In each boot of a toy robot one shaft carries two wheels and the last gear. Positions are along it, from the middle.

- Wheels: from 9.3 to 13.8 mm on each side, bores 1.98 mm, flush with the ends; both must turn with the shaft.
- Last gear: from 4.7 to 7.7 mm on one side, bore 2.38 mm, with a recess 3.3 mm across and 0.5 mm deep in its inner face. It must turn with the shaft and keep its place. It goes on before the wheels.
- Gearbox walls: running bores of 2.15 mm, near ±8.5 mm.
- Another gear runs free on the shaft from -6.6 to 4.6 mm, bore 2.15 mm.
- Torque: up to 60 N mm, all of it through one wheel if the other is off the floor.
- Damp floors must not rust it. 200,000 a year.

Plain 2 mm wire would carry the torque: 60/(π x 2³/16) = 38 MPa. The trouble is the last gear. On a plain shaft it would have to pass over the knurl meant for a wheel, and that would spoil its bore.

So I give the gear a thicker seat, 2.4 mm across, and it slides freely over the 2 mm end before it is pressed on. A collar, 3.2 mm across and 0.5 mm long, stops it at the right place and disappears in the gear's recess. The rest stays at 2 mm, for the running bores and the free gear.

The length is 27.6 mm, flush with both wheels, and chamfers of 0.2 mm lead the wheels on. At this volume stainless wire is upset to form collar and seat, with no swarf. It is then knurled under the gear and the wheels. The wheels go on last, so their knurls must first pass through the 2.15 mm bores of the walls and the free gear; any higher than that, they would scrape these bores or stick in them. So I have them rolled to 2.05 to 2.1 mm over their crests: they pass with at least 0.05 mm to spare, and are still 0.07 to 0.12 mm larger than the wheels' 1.98 mm bores, in which they bite. The program doesn't draw the knurls, but its first lines give this size.

CAD program (FreeCAD, mm):

```python
"""Axle, along z from the end farther from the output gear; its middle is at z = 13.8. Knurled under the output gear and the wheels, which are pressed flush with its ends.
The wheels' knurls, not drawn, are 2.05 to 2.1 across their crests: they must pass running bores of 2.15 before the wheels go on."""

import FreeCAD as App
import Part
from FreeCAD import Vector

SHAFT_D = 2
WHEEL_X = 9.3
WHEEL_W = 4.5
AXLE_L = 2 * (WHEEL_X + WHEEL_W)
AXLE_SEAT_D, AXLE_COLLAR_D, AXLE_COLLAR_L = 2.4, 3.2, 0.5  # under the output gear
OUTPUT_X = 4.7
OUTPUT_W = 3


def axle_profile():
    """(radius, length) corners: the output gear passes the wheel's knurl freely, and is pressed on a thicker seat against a collar."""
    r, point, seat, collar, start = SHAFT_D / 2, SHAFT_D / 10, AXLE_SEAT_D / 2, AXLE_COLLAR_D / 2, AXLE_L / 2 + OUTPUT_X
    return ((0, 0), (r - point, 0), (r, point), (r, start), (collar, start), (collar, start + AXLE_COLLAR_L), (seat, start + AXLE_COLLAR_L),
            (seat, start + OUTPUT_W - point), (r, start + OUTPUT_W), (r, AXLE_L - point), (r - point, AXLE_L), (0, AXLE_L))


points = [Vector(r, 0, z) for r, z in axle_profile()]
profile = Part.Face(Part.makePolygon(points + points[:1]))
axle = profile.revolve(Vector(0, 0, 0), Vector(0, 0, 1), 360)

result = axle
Part.show(result)
```
